Each arm of a six-rotor spraying drone ends in a motor with its speed controller. One part must join both to the arm tube. Datum: the tube's axis under the motor's; x outward, z up.

- Tube: 38 mm, ending at x = 8.
- Motor: flange at z = 44, four M4 threads on a 48 circle, 34 mm pilot reaching 5.5 below. Three 3 mm phase leads, 5 apart, pass at x = -42. Air windows at radius 42.
- Controller: board 128 x 38 x 1.6 centred at x = -120, on a 1 mm heat pad, 28 A continuous. M3 screws at (-179.5, -14.5) and (-60.5, 14.5). Silicone is poured over it.
- Tube clamps below: M4 screws at y = ±26, at x = -19, and at x = -92, through a lid that closes the controller's room from below, its top at z = 22.
- Bottom cover: M3 screws at (19, ±45), z = 8.8.
- Load: 132 N up, 6 N m about the motor's axis.
- Wet; 48,000 a year.

The controller's heat and the motor's pull both want metal, and the shape wants a mould, so this is one A380 die casting with 2 mm walls. Only the pilot bore, the motor's screw holes and the threads are cut, from below in one set-up.

A round dish, 132 across with a 3 mm roof, carries the motor. A tub 46 wide runs inward from it; the board lies against its roof, under five fins. A raised guard closes the four grooves between them at the inner end and the dish closes them at the outer, so with unbroken fins rain and spray would stand there 5 mm deep, about 14 ml in all. A gap 4 mm wide therefore crosses all five fins at x = -120, down to the tub's roof, and the grooves drain over the tub's sides.

Thrust acts outboard of both clamps, so the outer pair of screws holds 132 x 92 / 73 = 166 N. Those bosses hang from the roof down to the tube's level, beside a saddle cut to the tube.

A dam across the tub's mouth keeps the silicone out of the dish when the part is filled upside down. Seven slots in the dish let air up to the motor and water out; the slotted place that remains takes the phase leads. All ribs and bosses have draft along the one pull.

CAD program (CadQuery, mm):

```python
"""Motor mount."""

from math import radians, tan
import cadquery as cq

TUBE_D = 38
POD_D, POD_SEAM, POD_TOP, POD_ROOF, POD_FLOOR = 132, 22, 44, 3, 7
MOUNT_WALL, COVER_WALL = 2, 1.8
TUB_X, TUB_W, TUB_TOP, TUB_ROOF, FIN_TOP = -190, 46, 37, 34.5, 42
FIN_GUARD, FIN_GUARD_TOP = 32, 45
CLAMP_X, DROP_X, CLAMP_Y, CLAMP_GAP = -19, -92, 26, 2
LID_FOOT = -0.7
COVER_SCREW = (19, 45)
AIR_SLOT_R = (38, 61)
DAM_X = -53
DAM_Z = 26
PHASE_X = -42
PHASE_SLOT = (20, 8)
ESC_X = -120
ESC_PAD = 1
ESC_HOLES = ((-59.5, 14.5), (59.5, -14.5))
MOTOR_PCD = 48
MOTOR_PILOT = 34
PITCH = {3: 0.5, 4: 0.7, 5: 0.8, 6: 1.0}
CLEAR = {3: 3.4, 4: 4.5, 5: 5.5}
BOTH = (-1, 1)


def level(z, x=0, y=0):
    return cq.Workplane("XY", origin=(x, y, z))


def oblong(length, width, radius, inset=0):
    return cq.Sketch().rect(length - 2 * inset, width - 2 * inset).vertices().fillet(radius - inset)


def mirrored(half):
    """An outline that is symmetric about its first axis, from its upper half."""
    return [*half, *[(a, -b) for a, b in reversed(half)]]


def bosses(points, d, length, draft=0):
    """Round bosses up from the points; draft narrows them on their way."""
    if draft:
        boss = cq.Solid.makeCone(d / 2, d / 2 - length * tan(radians(draft)), length)
    else:
        boss = cq.Solid.makeCylinder(d / 2, length)
    return cq.Workplane("XY").pushPoints(points).eachpoint(lambda loc: boss.moved(loc))


def tapped_holes(body, points, size, depth):
    """Blind threads; the tap drill runs three pitches further."""
    return (
        body
        .cut(bosses(points, size, depth))
        .cut(bosses(points, size - PITCH[size], depth + 3 * PITCH[size]))
    )


def tub(height, inset=0, end=-30):
    return (
        level(POD_SEAM, (TUB_X + end) / 2)
        .placeSketch(oblong(end - TUB_X, TUB_W, 6, inset))
        .extrude(height, taper=2)
    )


def controller_room():
    """The inside of the tub, up to the dam."""
    return tub(TUB_ROOF - POD_SEAM, MOUNT_WALL, DAM_X)


def air_slots():
    """They lead air from outside the motor's rim to seven windows of its base, and let water out"""
    inner, outer = AIR_SLOT_R
    slot = (
        level(0)
        .placeSketch(oblong(outer - inner, PHASE_SLOT[0] if False else PHASE_SLOT[0], 3))
        .extrude(13, taper=2)
        .rotate((0, 0, 0), (1, 0, 0), 180)
        .val()
    )
    return (
        level(POD_TOP)
        .polarArray((inner + outer) / 2, -135, 270, 7)
        .eachpoint(lambda loc: slot.moved(loc))
    )


def mount_body(inset):
    """The guard dish and the controller's tub, as one solid."""
    share = inset / MOUNT_WALL
    return (
        cq.Workplane("XZ")
        .polyline([
            (0, POD_SEAM), (POD_D / 2 - inset, POD_SEAM), (POD_D / 2 - 0.5 - inset, 29 - inset / 3),
            (55 - inset / 4, POD_TOP - POD_ROOF * share), (0, POD_TOP - POD_ROOF * share),
        ])
        .close()
        .revolve(360, (0, 0, 0), (0, 1, 0))
        .union(tub(TUB_TOP - POD_SEAM - (TUB_TOP - TUB_ROOF) * share, inset))
    )


ESC_SCREWS = [(ESC_X + x, -y, TUB_ROOF - ESC_PAD) for x, y in ESC_HOLES]
OUTER_CLAMP_SCREWS = [(CLAMP_X, k * CLAMP_Y, LID_FOOT) for k in BOTH]
INNER_CLAMP_SCREWS = [(DROP_X, k * CLAMP_Y, POD_SEAM) for k in BOTH]
COVER_SCREWS = [(COVER_SCREW[0], k * COVER_SCREW[1], POD_FLOOR + COVER_WALL) for k in BOTH]


def mount_casting():
    ceiling = POD_TOP - POD_ROOF

    # holds the potting back from the dish
    dam = (
        level(DAM_Z, DAM_X - 10)
        .placeSketch(oblong(20, TUB_W, 6))
        .extrude(ceiling + 1 - DAM_Z, taper=-1)
        .intersect(mount_body(MOUNT_WALL / 2))
        .cut(controller_room())
    )

    mount = mount_body(0)
    for y in (-15, -7.5, 0, 7.5, 15):  # cooling fins
        mount = mount.union(
            level(TUB_TOP - 1, -119.5, y).placeSketch(oblong(135, 2.2, 1)).extrude(FIN_TOP - TUB_TOP + 1, taper=3)
        )
    # gap that drains the grooves between the fins
    mount = mount.cut(
        level(TUB_TOP, ESC_X).placeSketch(oblong(4, 40, 1)).extrude(FIN_TOP - TUB_TOP + 1, taper=-3)
    )

    # raised guard round the fins' inner end
    near, far, side = TUB_X + 3, TUB_X + 3 + FIN_GUARD, TUB_W / 2 - 1.5
    guard = mirrored([(near + 2.4, side - 2.4), (far, side - 2.4), (far, side), (near, side)])
    mount = mount.union(
        level(TUB_TOP - 1)
        .placeSketch(cq.Sketch().polygon([*guard, guard[0]]).vertices().fillet(1))
        .extrude(FIN_GUARD_TOP - TUB_TOP + 1, taper=2)
    )

    saddle = (
        level(CLAMP_GAP, CLAMP_X + 0.2)
        .placeSketch(oblong(2, 2 * CLAMP_Y, 0.5))
        .extrude(ceiling - CLAMP_GAP, taper=-0.8)
    )
    tube = cq.Workplane("YZ", origin=(CLAMP_X, 0, 0)).circle(TUBE_D / 2).extrude(10, both=True)
    phase_slot = (
        level(ceiling, PHASE_X)
        .placeSketch(oblong(*PHASE_SLOT[::-1], 3))
        .extrude(POD_ROOF, taper=3)
    )
    return (
        mount
        .union(bosses([(x, y, TUB_TOP - 1) for x, y, z in ESC_SCREWS], 11, FIN_TOP - TUB_TOP + 1.5, 3))
        .union(bosses(INNER_CLAMP_SCREWS, 10, 16, 2))
        .cut(mount_body(MOUNT_WALL))
        .cut(air_slots())
        .union(dam)
        .union(bosses(ESC_SCREWS, 6.5, 4, -3))
        .union(saddle)
        .union(bosses(OUTER_CLAMP_SCREWS, 8, ceiling - LID_FOOT, -1))
        .union(bosses(COVER_SCREWS, 6, ceiling - POD_FLOOR - COVER_WALL, -1))
        .cut(tube)
        .cut(level(ceiling).circle((MOTOR_PILOT + 0.1) / 2).extrude(POD_ROOF))
        .cut(phase_slot)
    )


mount = mount_casting().cut(
    level(POD_TOP - POD_ROOF).polarArray(MOTOR_PCD / 2, 0, 360, 4).circle(CLEAR[4] / 2).extrude(POD_ROOF)
)
mount = tapped_holes(mount, OUTER_CLAMP_SCREWS + INNER_CLAMP_SCREWS, 4, 10.5)
mount = tapped_holes(mount, COVER_SCREWS, 3, 7.5)
mount = tapped_holes(mount, ESC_SCREWS, 3, 5.2)

result = mount
```
